Job: close the mouth of a stator slot, so that no wire of a 200 V class winding can come out toward the rotor or touch the tooth tips.

Neighbours, all measured from the motor's axis:
- The slot's mouth is 2.5 mm wide and opens inward from 32 mm.
- A film lining covers the flanks from 32 mm outward. Its inner faces are 5.25 mm apart at 32 and open by 10° each side. It is 66 mm long, 3 mm beyond the core at each end.
- The rotor's surface turns at 30.5 mm.
- The coil's wires fill the slot behind, and varnish bonds all of it.

Along the surface, any path from wire to iron inside the slot should be 4 mm or more. The winding may reach 120 °C. We use 90,000 a year.

A flat strip would leave a short path round each edge to the tooth tips. This wedge is a round cap instead: its back closes the mouth, and its two legs run down inside the lining to 37 mm from the axis. Leakage has to climb from there to the lining's edge at 32, which is 5 mm.

The back has an outside radius of 3.09 mm, so it runs smoothly into the lining's faces. Wire pressure seats it against the tooth tips. Its crown dips 0.2 mm into the mouth and stays 1.3 mm from the rotor.

The film is PET, good for 130 °C and 0.35 mm thick, to stand stiff across the mouth. It is cut on a steel-rule die and bent hot over a form. At 66 mm it is as long as the lining, so the cover is complete at both ends of the core.

CAD program (build123d, mm):

```python
"""Slot wedge. A cap: its back lies behind the tooth tips and closes the mouth, its legs lap the liner."""

from math import radians, sin
from build123d import *

SHEETS = 120
SHEET_T = 0.5
CORE_L = SHEETS * SHEET_T
SLOTS = 18
TOOTH_W = 5.2
SLOT_BOTTOM = 44
SLOT_LEAN = 180 / SLOTS
SLOT_R = SLOT_BOTTOM - (SLOT_BOTTOM + TOOTH_W / 2) / (1 + sin(radians(SLOT_LEAN)))
LINER_T, CUFF = 0.25, 3
WEDGE_T, WEDGE_CENTRE, WEDGE_END = 0.35, 34.9, 37  # a round cap inside the liner: from its legs' ends the path to the iron is 5 long
WEDGE_SEAT_R = WEDGE_CENTRE * sin(radians(SLOT_LEAN)) - TOOTH_W / 2
STACK_PLAY = 0.12  # round each liner, for the stagger of the sheets; the varnish fills it
LINED = STACK_PLAY + LINER_T


def capped_section(inset):
    """The slot's section on +x, inset all round, with the wedge's round back for a top."""
    with BuildSketch() as slot:
        with BuildLine():
            bottom = CenterArc((SLOT_BOTTOM - SLOT_R, 0), SLOT_R - inset, -90 - SLOT_LEAN, 180 + 2 * SLOT_LEAN)
            top = CenterArc((WEDGE_CENTRE, 0), WEDGE_SEAT_R - inset, 90 + SLOT_LEAN, 180 - 2 * SLOT_LEAN)
            Line(bottom @ 1, top @ 0)
            Line(top @ 1, bottom @ 0)
        make_face()
    return slot.sketch


with BuildPart() as wedge:
    extrude(capped_section(LINED), CORE_L + 2 * CUFF)
    extrude(capped_section(LINED + WEDGE_T), CORE_L + 2 * CUFF, mode=Mode.SUBTRACT)
    split(bisect_by=Plane.YZ.offset(WEDGE_END), keep=Keep.BOTTOM)

result = wedge.part
```
